A baby swings this lever forward with the palm, on the side of a toy's head. Distances are from the head's middle along the pivot axis; the head's flat side is at 38.

A 9.5 sleeve, which is the bearing, sticks out to 46. Its socket is 6.75 across with one flat 2.6 off the axis, and its floor is at 37.5. A 2.3 × 8 screw comes through that floor from inside, its head seated at 36. On the head, two fixed stops between radii 12 and 15.6 reach out to 43.3. Their rear faces stand straight above and below the axis, and must end the swing at 0 and 110°.

A return spring, 12.8 across, surrounds the sleeve. It has to be wound by 45° and held so until the lever is pushed on, when a ramp on the head takes over its leg. Expect 90 N backward at 40 from the axis. It will be chewed and dropped; 150,000 a year.

The paddle is grabbed and chewed, so it should be thick and rounded, while the hub must hide spring and stops. Injection-moulded ABS gives both in one piece, with a slide for the inside of the hub.

The paddle is 19 wide and 6.4 thick, hollowed from behind to a 2.6 front, which avoids sink marks. Seven bumps, 1.4 high, give grip. It flows into a hub of 18.1 radius with 2 mm walls.

Inside, a boss with one flat fills the socket and takes the screw; six ribs carry it. A 70° block meets the fixed stops, which leaves 110° of swing. 90 N at 40 mm puts 260 N on it at radius 13.8. On 3.6 × 4.2 mm that is 17 MPa.

A ring of 6.9 inner radius centres the spring. Behind a small post its wound leg waits until the ramp lifts it off, so nobody holds the spring during assembly.

The model, in CadQuery:

```python
"""Lever."""

import math
import cadquery as cq

WALL = 2.0
RIB = 1.2
LEAST_DRAFT = 0.6
PLAY = 0.15  # a side, in moulded bearings and guides
PILOT_D = 1.8
LEAD = 0.5  # lead-in chamfers
LEVER_SWING = 110
EAR_X = 38
STOP_R = (12, 15.6)
STOP_ANGLE = 180 - LEVER_SWING
HUB_RIBS, COIL_SEAT, COIL_GAP = 6, (6.9, 39.7), (294, 336)  # the ring round the spring: radius, and the rim that backs its fixed leg; the angles of the gap for its other leg
PARK_POST = [(6.9, -0.5), (6.9, -6.1), (8.45, -3.6), (8.45, -0.5)]  # across and along the spring's fixed leg
CARRIER_X = (33.5, 35.7, 46)  # back, flange and end of the sleeve
LEVER_KEY_D, LEVER_KEY_FLAT, LEVER_KEY_X = 6.6, 2.5, 37.5
COIL_START = 138
HUB_R, HUB_X = 18.1, 53
PADDLE_T = 6.4
PADDLE = [(52.6, 14), (53.6, 21), (55.9, 29), (57.2, 37), (56.2, 42), (53, 45), (48, 46.3), (43, 46.7), (39.6, 45.3), (38.3, 41.5)]  # distance from the middle, z
BUMPS = [(50.6, 39.4), (44.4, 40), (51.8, 32.4), (47, 32.9), (42.2, 33.4), (48.9, 25.8), (43, 26.4)]
PADDLE_ROOT = [(13.6, 21, 38.6, 52.4), (16, 15.2, 38.6, 52.4), (18.4, 10.2, 38.6, 52.5), (20.8, 7.3, 38.6, 53), (23.2, 6.1, 38.6, 53.6)]  # z, thickness, from and to the middle
PADDLE_POCKET = [(41.2, 18.8), (50.2, 18.8), (54.2, 37), (53.2, 40.8), (50.6, 42.7), (43, 43.7), (41.2, 42)]
BUMP_R, BUMP_H = 2.5, 1.4
LEVER_X = EAR_X + 2 * PLAY


def polar(radius, angle):
    return radius * math.cos(math.radians(angle)), radius * math.sin(math.radians(angle))


def rod(start, end, d, draft):
    """A round boss or core pin, d across at its start, widening by its draft toward its end."""
    run = cq.Vector(end) - cq.Vector(start)
    end_r = d / 2 + run.Length * math.tan(math.radians(draft))
    return cq.Workplane(obj=cq.Solid.makeCone(d / 2, end_r, run.Length, cq.Vector(start), run))


def prism(points, at, length, draft):
    """A polygon on the plane `at`, drawn out over length and widening by its draft."""
    points = [cq.Vector(*p) for p in points]
    near = cq.Wire.makePolygon(points, close=True)
    far = near.offset2D(abs(length) * math.tan(math.radians(draft)), "intersection")[0]
    vertices = [v.Center() for v in far.Vertices()]
    corners = [min(vertices, key=lambda v: (v - p).Length) + cq.Vector(0, 0, length) for p in points]
    solid = cq.Solid.makeLoft([near, cq.Wire.makePolygon(corners, close=True)], True)
    return cq.Workplane(obj=solid.moved(cq.Location(at)))


def block(x, y, z, draft):
    """A box between two values on each axis. Along x it widens by its draft from the first value to the second."""
    corners = [(y[0], z[0]), (y[1], z[0]), (y[1], z[1]), (y[0], z[1])]
    return prism(corners, cq.Plane.named("YZ", (x[0], 0, 0)), x[1] - x[0], draft)


def about(middle, width):
    return middle - width / 2, middle + width / 2


def lever_key(length):
    """The lever's boss with one flat."""
    end = -LEVER_KEY_X - length
    return rod((-LEVER_KEY_X, 0, 0), (end, 0, 0), LEVER_KEY_D, LEAST_DRAFT).intersect(
        block((-LEVER_KEY_X, end), (-LEVER_KEY_FLAT, 5), about(0, 10), LEAST_DRAFT)
    )


def hub_body(wall=0.0):
    """The hub, domed at its outer end, with a round between the dome and the side."""
    nose, back = -HUB_X - 1.4 + wall, -LEVER_X + wall
    top = cq.Vector(-HUB_X + wall, HUB_R - 0.5 - wall)
    round_r = 2.6 - wall

    # the dome's centre lies on the axis
    rise = top.x - nose
    dome_r = (top.y**2 + rise**2) / (2 * rise)
    dome = cq.Vector(nose + dome_r, 0)

    # the round touches the side and the dome from within
    side = (cq.Vector(back, HUB_R - wall) - top).normalized()
    inward = cq.Vector(side.y, -side.x)
    reach = top + inward * round_r - dome
    along = reach.dot(side)
    t = -along - math.sqrt(along**2 - reach.dot(reach) + (dome_r - round_r) ** 2)
    on_side = top + side * t
    on_dome = dome + (reach + side * t) * (dome_r / (dome_r - round_r))

    return (
        cq.Workplane("XY")
        .moveTo(back, 0)
        .lineTo(back, HUB_R - wall)
        .lineTo(on_side.x, on_side.y)
        .tangentArcPoint((on_dome.x, on_dome.y), relative=False)
        .tangentArcPoint((nose, 0), relative=False)
        .close()
        .revolve(360, (0, 0, 0), (1, 0, 0))
    )


def root_section(z, thick, inner_x, outer_x):
    """A rounded rectangle across the paddle's root."""
    (x0, x1), (y0, y1) = (-outer_x, -inner_x), about(0, thick)
    corners = [cq.Vector(x, y, z) for x, y in ((x0, y0), (x1, y0), (x1, y1), (x0, y1))]
    wire = cq.Wire.makePolygon(corners, close=True)
    return wire.fillet2D(2.3, wire.Vertices())


(inner, outer), (seat, rim), floor = STOP_R, COIL_SEAT, -HUB_X - 1

edge = [(-x, z) for x, z in PADDLE]
paddle = (
    cq.Workplane("XZ")
    .spline(edge, tangents=[(-0.1, 1), (0, -1)], scale=False)
    .lineTo(edge[-1][0], edge[0][1])
    .close()
    .extrude(PADDLE_T / 2, both=True)
    .faces("|Y")
    .edges("not <Z")
    .fillet(2.2)
)
bumps = (
    cq.Workplane("XY")
    .pushPoints([(-x, -PADDLE_T / 2 + BUMP_R - BUMP_H, z) for x, z in BUMPS])
    .sphere(BUMP_R, combine=False)
)
paddle = paddle.union(bumps)

# the paddle flows into the hub
root = cq.Workplane(obj=cq.Solid.makeLoft([root_section(*section) for section in PADDLE_ROOT]))

lever = hub_body().union(paddle).union(root)

# hollow at the back
pocket_plane = cq.Plane.named("XZ", (0, -(PADDLE_T / 2 - 2.6), 0))
lever = lever.cut(prism([(-x, z) for x, z in PADDLE_POCKET], pocket_plane, -2 * PADDLE_T, 3))
lever = lever.cut(hub_body(WALL))
lever = lever.union(lever_key(HUB_X - LEVER_KEY_X).faces(">X").edges().chamfer(0.7))

# ribs that carry the boss, a ring that centres the spring and keeps its leg on the head's ramp, the post on which that leg waits, wound, until the lever is on, and the hollow stop that drives its other leg
mouth_x, first, last = -LEVER_X - 0.3, 270.2, 269.8 + STOP_ANGLE
mouth = cq.Plane.named("YZ", (mouth_x, 0, 0))


def ring(x, near, far):
    return rod((x, 0, 0), (floor, 0, 0), 2 * far, LEAST_DRAFT).cut(
        rod((x, 0, 0), (floor, 0, 0), 2 * near, -LEAST_DRAFT)
    )


def wedge(a, b, draft):
    return prism([(0, 0), polar(30, a), polar(30, b)], mouth, floor + LEVER_X, draft)


rib = block((-CARRIER_X[2] - 0.3, floor), (2, HUB_R), about(0, RIB), LEAST_DRAFT)
inside = [rib.rotate((0, 0, 0), (1, 0, 0), k * 360 / HUB_RIBS) for k in range(HUB_RIBS)]
inside.append(ring(-rim, seat, seat + RIB).cut(wedge(*COIL_GAP, -LEAST_DRAFT)))
inside.append(prism(PARK_POST, mouth, floor + LEVER_X, LEAST_DRAFT).rotate((0, 0, 0), (1, 0, 0), COIL_START))
inside.append(
    ring(mouth_x, inner, HUB_R).intersect(wedge(first, last, LEAST_DRAFT).faces(">X").edges().chamfer(LEAD))
)

# bosses and ribs, ended inside the shell's wall
room = hub_body(WALL / 2)
for part in inside:
    lever = lever.union(part.intersect(room))

stop_hollow = [
    polar(r, first + turn)
    for r, turns in ((inner + 1.3, (9, 22, 35, 48, 61)), (outer + 0.2, (62, 48, 35, 22, 8)))
    for turn in turns
]
lever = lever.cut(prism(stop_hollow, mouth, LEVER_X - HUB_X + WALL + 0.6, -LEAST_DRAFT))

# the cored hole for a thread-forming screw
lever = lever.cut(rod((-LEVER_KEY_X, 0, 0), (-LEVER_KEY_X - 13, 0, 0), PILOT_D + 0.1, -LEAST_DRAFT))

result = lever
```
